Please design the pinion on a small 6 V motor, the first gear of a reduction. Measure from the motor's front face, along its shaft.

The shaft is 2 mm thick and ends at 9.5 mm. Its last 3.5 mm carry a ten-rib knurl, 2.04 mm over the ribs. The pinion drives a 26-tooth crown gear at 3.25:1, module 0.5. The crown's teeth lie between 7.5 and 8.5 mm, with tips 1.6 mm and roots 2.8 mm from the motor's axis.

Other moving gears limit the room: one face passes 2.9 mm from the axis on the side away from the crown, and another gear begins at 11.7 mm. The motor's boss ends at 1.6 mm.

It turns at 9,750 rpm in grease. At stall it passes 1.6 mN m plus gear losses, and it must not slip or split on the shaft. We need 10,000 a year.

The ratio fixes eight teeth: 26 / 3.25. That leaves little material round a 2 mm shaft, so the teeth are shifted outward by 0.25 module. The root circle becomes 3.0 mm and the wall over the bore about 0.5 mm.

The tip circle is 5.2 mm. It engages the crown 1.0 mm deep, stays 0.2 mm off the crown's roots and clears the passing gear by 0.3 mm.

The material is PA6, moulded. The bore is 1.95 mm, so the knurl's ribs bite 0.09 mm on the diameter, and nylon yields there rather than splitting. A short cone leads the shaft in.

The pinion is 5 mm long with a bore 4.2 mm deep, which covers the whole knurl. The remaining 0.8 mm closes the end and gives the mould a place for its gate away from the teeth. The tooth force at stall is only 1.6 / 2 = 0.8 N, plus the share of the gear losses.

CAD program (CadQuery, mm):

```python
"""Motor pinion. z = 0 is its open end, 5.35 mm from the motor's front face; +z points away from the motor."""

from math import acos, cos, pi, radians, sin, tan
import cadquery as cq

PRESS = 0.05
MODULE, PRESSURE_ANGLE, BACKLASH = 0.5, 20, 0.1
MOTOR_PINION = (8, 0.25, 5.2, 0, 5)
PINION_END = 0.8
ROTOR_SHAFT = 2


def teeth(gear):
    """An involute wheel's section on its lower face, with a tooth on +x."""
    count, shift, tip_d, low, _ = gear
    alpha = radians(PRESSURE_ANGLE)
    pitch_r = MODULE * count / 2
    base_r, root_r, tip_r = pitch_r * cos(alpha), pitch_r + MODULE * (shift - 1.25), tip_d / 2
    thickness = MODULE * (pi / 2 + 2 * shift * tan(alpha)) - BACKLASH / 2

    def flank(tooth, side, radius):
        roll = acos(min(1, base_r / radius))
        angle = 2 * pi * tooth / count + side * (thickness / (2 * pitch_r) + tan(alpha) - alpha - tan(roll) + roll)
        return radius * cos(angle), radius * sin(angle)

    middle_r = (root_r + tip_r) / 2
    section = cq.Workplane("XY", origin=(0, 0, low)).moveTo(*flank(0, -1, root_r))
    for k in range(count):
        section = (
            section.threePointArc(flank(k, -1, middle_r), flank(k, -1, tip_r))
            .lineTo(*flank(k, 1, tip_r))
            .threePointArc(flank(k, 1, middle_r), flank(k, 1, root_r))
        )
        if k < count - 1:
            section = section.lineTo(*flank(k + 1, -1, root_r))
    return section.close()


def face_width(gear):
    return gear[4] - gear[3]


bore = cq.Workplane("XY").circle((ROTOR_SHAFT - PRESS) / 2).extrude(face_width(MOTOR_PINION) - PINION_END)
lead_in = cq.Workplane(obj=cq.Solid.makeCone(ROTOR_SHAFT / 2 + 0.15, ROTOR_SHAFT / 2 - 0.1, 0.4))
pinion = teeth(MOTOR_PINION).extrude(face_width(MOTOR_PINION)).cut(bore).cut(lead_in)

result = pinion
```
